When a winch rope goes slack, this lever swings and moves a magnet off a switch. Datum: its pivot, a fixed 3 mm pin, in the rope's plane; x aft, y up.

A roller, 10 mm across and 6 wide, turns at (4, 35.5) on an 18 mm pin of 2.99 mm, which must be tight in the lever. The 0.6 mm rope comes from behind, turns over the roller and leaves its front downward, leaning 8° aft, so it passes just behind the pivot pin. A disc magnet, 3 × 2 mm, sits at (2.25, 26), flush with the near face. A 3 mm spring pushes up with 1.1 N at (11, −2.6), 9 mm to the near side.

The chamber reaches 13.5 mm to the near side and 6.2 to the far side. At roller height its walls are 6 mm behind and 9 mm before the roller's axis. Worst roller load 190 N. Wet; 500 a year.

The rope runs right through the lever, so the piece is a fork: two cheeks either side of a 6.4 mm slot, joined only behind the rope. The slot's rear face follows the rope's 8° and stays 1 mm behind its centre line.

Acetal slides on a wet steel pin without grease, and it is milled from plate. The lever is 19.3 mm wide, with 0.2 mm free at each side of the chamber. The pivot hole is 3.1 mm. The roller pin's hole is 2.93 mm and grips it; the magnet presses into a 2.9 mm seat, 2 mm deep.

A round head of 6 mm radius rests on the rear wall when the rope is taut and can swing 3 mm forward. The far cheek is the thinner one, 2.8 mm. Half of 190 N on a 3 mm pin gives 11 MPa there. A short tail reaches over the spring.

CAD program (CadQuery, mm):

```python
"""Slack lever. Origin on its pivot, in the rope's plane; x and y lie along the product's x and z."""

import math
import cadquery as cq

ROPE_D = 0.6
FRAME_UNDER_Z = 157
PIVOT, ROLLER, MAGNET, SLACK_SEAT = (-4.5, 168), (-0.5, 203.5), (-2.25, 194), (6.5, 165.4)  # x, z on the slack lever
PIVOT_HOLE = 3.1
ROLLER_HOLE = 2.93
MAGNET_SEAT = (2.9, 2)
LEVER_Y = (-13.3, 6)
LEVER_HUB_R = 3.2
LEVER_STEM = 5
LEVER_TAIL_R = 1.6
LEVER_HEAD_R = 6
LEVER_PLAY = 0.5
ROLLER_R = 5
FORK_HALF = 3.2
ROPE_ROOM = 1
HEATER = (8, 18, 3.8)
HEATER_ROD = (2.5, 14)
FAIRLEAD_PLATE = (20, 12, 2)
HEATER_Z = FRAME_UNDER_Z + FAIRLEAD_PLATE[2]
ROD = (-(HEATER_ROD[0] + ROPE_D) / 2, HEATER_Z + HEATER[2] / 2)  # x, z; the rope turns down round its back


def on_lever(point):
    return cq.Vector(point[0] - PIVOT[0], point[1] - PIVOT[1], 0)


def rope_lean():
    """Degrees by which the rope runs aft from the roller down to the heater's rod, and so the wrap that presses it on the rod."""
    reach = ROLLER_R + HEATER_ROD[0] / 2 + ROPE_D
    return math.degrees(math.atan2(ROD[0] - ROLLER[0], ROLLER[1] - ROD[1]) + math.asin(reach / math.dist(ROLLER, ROD)))


def lever_fork():
    """The two cuts of the fork: the roller's room, and the rope's."""
    roller = on_lever(ROLLER)
    room = cq.Workplane("XY").box(20, 90, 2 * FORK_HALF, centered=(True, False, True))
    rope = cq.Workplane("XY").box(20, 90, 2 * FORK_HALF)
    return (
        room.translate((roller.x, roller.y - ROLLER_R - LEVER_PLAY, 0)),
        rope.translate((ROPE_ROOM - ROLLER_R - ROPE_D / 2 - 10, 0, 0))
        .rotate((0, 0, 0), (0, 0, 1), rope_lean())
        .translate((roller.x, roller.y, 0)),
    )


roller, magnet, seat = map(on_lever, (ROLLER, MAGNET, SLACK_SEAT))
tail = seat + cq.Vector(LEVER_PLAY, LEVER_TAIL_R, 0)
width = LEVER_Y[1] - LEVER_Y[0]

lever = (
    cq.Workplane("XY", origin=(0, 0, -LEVER_Y[1]))
    .circle(LEVER_HUB_R)
    .extrude(width)
    .moveTo(magnet.x, roller.y / 2)
    .rect(LEVER_STEM, roller.y)
    .extrude(width)
    .moveTo(roller.x, roller.y)
    .circle(LEVER_HEAD_R)
    .extrude(width)
    .moveTo(tail.x / 2, tail.y)
    .slot2D(tail.x + 2 * LEVER_TAIL_R, 2 * LEVER_TAIL_R)
    .extrude(width)
    .edges("|Z")
    .filter(lambda e: e.Center().x < magnet.x + LEVER_STEM)
    .fillet(3.1)  # blends every hollow
)
for cut in lever_fork():
    lever = lever.cut(cut)

lever = (
    lever.copyWorkplane(cq.Workplane("XY", origin=(0, 0, -LEVER_Y[0])))
    .pushPoints([(0, 0)])
    .hole(PIVOT_HOLE)
    .pushPoints([(roller.x, roller.y)])
    .hole(ROLLER_HOLE)
    .pushPoints([(magnet.x, magnet.y)])
    .hole(*MAGNET_SEAT)
)

result = lever
```
